Behind the drone's tank, a spray controller sits on a flat tray and needs a cover against drips and knocks. It gives off heat.

Datum: middle of the rear cross beam's top; y rearward, z up.

- Beam: 40 mm wide in y, 50 mm high. M5 threads at x = ±55, y = 0. Button heads, 14 mm across and 4.4 mm high, stand on it at x = ±133 and ±151, y = ±9.
- Tray: top at z = -50. Edge, mirrored about x = 0: (163, -19), (163, 100), (110, 130), (58, 130), (42, 146).
- Controller: 130 mm wide, y 46 to 122, top at z = -4. Plugs and leads on both sides reach x = ±135.
- The tank hangs 28 mm above the beam's top.

Sun, pesticide, daily hosing; the controller itself is sealed. One per craft, 300 a year.

The controller is sealed, so the cover may breathe. ASA stands sunlight and moulds well; the wall is 2.5 mm, with edges rounded to R2 outside and R1.5 inside.

The walls follow the tray's edge and lean in by 1.5° for the mould. A deck lies on the beam and takes the two M5 screws. Behind it the roof climbs to 20 mm above the beam, which leaves about 20 mm over the controller's front, 4 mm over its rear edge and at least 8 mm to the tank.

Under the deck the front is open, because the beam closes it. That opening's edges lean 4°, so the two mould halves shut on each other there and no slide is needed. The deck's outer corners are cut away round the beam's button heads.

Five slots, 20 x 5 mm, in each sloping flank let heat out beside the controller rather than above it.

The part in build123d (millimetres):

```python
"""Tail cover, drawn where it sits on the craft: the brief's datum is at (0, 262, 454) here, and the axes point the same way."""

from collections import namedtuple
from functools import cache
from math import radians, tan
from build123d import *

FRAME_Z = 499
CROSS_Y, CROSS_Z, CROSS_W, CROSS_H, CROSS_WALL = -262, 569, 40, 50, 3
CROSS_SCREW_X = (151, 133)
HEAD_ROOM = (8.5, 4.8)
SHELL = 2.5
SHELL_R = 2
DRAFT = 1.5
INSIDE_R = 1.5
SHUT_OFF = 4  # the lean of an open edge, where one half of the mould shuts on the other
TAIL_PLAN, TAIL_TOP = [(163, 243), (163, 362), (110, 392), (58, 392), (42, 408)], 474
PITCH = {3: 0.5, 4: 0.7, 5: 0.8, 6: 1, 8: 1.25, 12: 1.75}
CLEAR = {3: 3.4, 4: 4.5, 5: 5.5, 6: 6.6, 8: 8.4}
RIVET_NUT_D = 7
RIVET_NUT_HEAD = 9
REAM_STOCK = 0.3
Z = Vector(0, 0, 1)
SIDES = (1, -1)


def point(place, *at):
    return (place * Pos(*at)).position


def way(place, direction):
    return point(place, direction) - place.position


def facing(at, up):
    return Plane(at, z_dir=up).location


END_FOR_END = Pos(0, 0, FRAME_Z) * Rot(180, 0, 0) * Pos(0, 0, -FRAME_Z)
CROSSES = [Pos(0, CROSS_Y, CROSS_Z), END_FOR_END * Pos(0, CROSS_Y, CROSS_Z)]
TAIL_Z = CROSSES[1].position.Z - CROSS_H / 2
Bore = namedtuple("Bore", "at along d depth kind sink", defaults=("clear", 0))


def moved(holes, place):
    return [h._replace(at=point(place, Vector(h.at)), along=way(place, Vector(h.along))) for h in holes]


def drill(holes):
    """Cuts the holes from the part that is being built."""
    for h in holes:
        r, lead = h.d / 2, 0 if "blind" in h.kind or h.kind == "flat" else 0.01
        side = [(h.sink / 2, 0), (r, h.sink / 2 - r)] if h.sink else [(r, -lead)]
        side.append((r, h.depth + lead))
        if h.kind in ("tap blind", "ream blind"):  # the drill goes on beyond the tap or the reamer
            core, more = (r - PITCH[h.d] / 2, 2 * PITCH[h.d]) if "tap" in h.kind else (r - REAM_STOCK / 2, 1)
            side += [(core, h.depth), (core, h.depth + more)]
        tip = side[-1][1] + (side[-1][0] * tan(radians(31)) if "blind" in h.kind else 0)
        section = Face(Wire.make_polygon([(x, 0, z) for x, z in [(0, side[0][1]), *side, (0, tip)]]))
        add(facing(h.at, h.along) * Solid.revolve(section, 360, Axis.Z), mode=Mode.SUBTRACT)


def outline(corners, inset=0):
    """A face through corners (x, y) or (x, y, radius), moved inward by inset."""
    spots = [Vector(*c[:2]) for c in corners]
    turn = 1 if sum(a.cross(b).Z for a, b in zip(spots, spots[1:] + spots[:1])) > 0 else -1
    rounds = []
    for before, here, after, corner in zip(spots[-1:] + spots, spots, spots[1:] + spots[:1], corners):
        a, b = (here - before).normalized(), (after - here).normalized()
        radius = corner[2] - inset * turn * (1 if a.cross(b).Z > 0 else -1) if len(corner) > 2 and corner[2] else 0
        rounds.append((here + Z.cross(a + b) * (turn * inset / (1 + a.dot(b))), radius))
    with BuildSketch() as sketch:
        Polygon(*[at for at, _ in rounds][::turn], align=None)
        for at, radius in rounds:
            if radius > 0:
                fillet(sketch.vertices().sort_by_distance(at)[0], radius)
    return sketch.sketch.face()


def both_sides(half):
    """An outline that is symmetric about x = 0, from its right half."""
    return half + [(-c[0], *c[1:]) for c in half[::-1] if c[0]]


def pad(face, plane, start, end, mode=Mode.ADD, taper=0):
    """Extrudes a sketch on that plane from start to end."""
    return extrude(plane.offset(start) * face, abs(end - start), plane.z_dir * (1 if end > start else -1), taper=taper, mode=mode)


def cut_to(corners, plane, inset=0):
    """Keeps what lies within this outline, seen square to the plane."""
    pad(outline(corners, inset), plane, -600, 600, Mode.INTERSECT)


def rect(x0, x1, y0, y1, r=0):
    return [(x0, y0, r), (x1, y0, r), (x1, y1, r), (x0, y1, r)]


def slot(length, width, at=(0, 0), angle=0):
    with BuildSketch() as sketch:
        with Locations(at):
            SlotOverall(length, width, rotation=angle)
    return sketch.sketch.face()


def inside_corners(shape):
    """The edges at which two faces meet in a notch."""
    sides, found = {}, []
    for face in shape.faces():
        for edge in face.edges():
            sides.setdefault(edge, []).append(face)
    for edge, faces in sides.items():
        if len(faces) == 2:
            a, b = (face.normal_at(edge @ 0.5) for face in faces)
            found += [edge] * (a.get_angle(b) > 5 and shape.solid().is_inside(edge @ 0.5 + (a - b).normalized() * 0.05))
    return ShapeList(found)


FRONT = Plane.XZ  # its normal is -y
CROSS_NUT_HOLES = [Bore((side * 55, 0, -CROSS_H / 2), Z, RIVET_NUT_D, CROSS_WALL, sink=RIVET_NUT_HEAD) for side in SIDES]  # at the rear for the tail cover's rivet nuts, at the front drains


def drafted(corners, start, end, inset):
    """Walls on this plan that lean in from start to end."""
    foot, top = ([Vector(v.X, v.Y, z) for v in outline(corners, inset + abs(z - start) * tan(radians(DRAFT))).vertices()] for z in (start, end))
    walls = [(foot[k - 1], foot[k], top[k], top[k - 1]) for k in range(len(foot))]
    add(Solid(Shell([Face(Wire.make_polygon(face)) for face in (foot, top, *walls)])))


def rounded(body, inset, edge_r, corner_r):
    """The body at this inset, with its edges rounded and its inside corners filled."""
    solid = body(inset + edge_r).solid().offset_3d([], edge_r)
    return solid.fillet(corner_r, inside_corners(solid))


def room(body):
    """The hollow of a shell."""
    return rounded(body, SHELL, INSIDE_R, SHELL_R)


@cache
def skin(body, parting, keep):
    """A shell's outside, up to the parting."""
    with BuildPart() as part:
        add(rounded(body, 0, SHELL_R, INSIDE_R))
        split(bisect_by=Plane.XY.offset(parting), keep=keep)
    return part.part


TAIL_DECK, CROSS_REAR = TAIL_Z + CROSS_H + SHELL, CROSS_W / 2 - CROSS_Y
TAIL_COVER_HOLES = [Bore((h.at.X, h.at.Y, TAIL_DECK), -Z, CLEAR[5], SHELL) for h in moved(CROSS_NUT_HOLES, CROSSES[1])]


def tail_body(inset):
    with BuildPart() as roof:
        pad(outline([(230, TAIL_Z - 9), (230, TAIL_DECK), (286, TAIL_DECK), (298, TAIL_TOP), (372, TAIL_TOP - 6), (420, 425), (420, TAIL_Z - 9)], inset), Plane.YZ, -200, 200)
        cut_to(both_sides([(180, TAIL_Z - 9), (180, TAIL_DECK), (150, TAIL_DECK), (112, TAIL_TOP + 4)]), FRONT, inset)
    with BuildPart() as part:
        drafted(both_sides(TAIL_PLAN), TAIL_Z, TAIL_TOP + 5, inset)
        add(roof.part, mode=Mode.INTERSECT)
    return part.part


def tail_envelope():
    return skin(tail_body, TAIL_Z, Keep.TOP)


def tail_window():
    """The cover is open toward the cross beam, under its deck."""
    low, top, edge = TAIL_Z - 1, TAIL_DECK - SHELL, CROSS_REAR + 0.5
    with BuildPart() as part:
        pad(outline([(200, low), (edge + (top - low) * tan(radians(SHUT_OFF)), low), (edge, top), (200, top)]), Plane.YZ, -200, 200)
    return part.part


def tail_notches():
    """The deck clears the cross beam's screws."""
    with BuildPart() as part:
        for side in SIDES:
            pad(outline(rect(side * (CROSS_SCREW_X[1] - HEAD_ROOM[0]), side * 200, 200, CROSS_REAR - 1)), Plane.XY, TAIL_DECK - SHELL, TAIL_TOP)
    return part.part


@cache
def make_tail_cover():
    with BuildPart() as part:
        add(tail_envelope())
        add(room(tail_body), mode=Mode.SUBTRACT)
        add(tail_window(), mode=Mode.SUBTRACT)
        add(tail_notches(), mode=Mode.SUBTRACT)
        for side in SIDES:
            for y in range(304, 353, 12):  # vents
                pad(slot(20, 5, (side * 143, y)), Plane.XY, TAIL_DECK - 6, TAIL_TOP, Mode.SUBTRACT, taper=1)
        drill(TAIL_COVER_HOLES)
    return part.part


result = make_tail_cover()
```
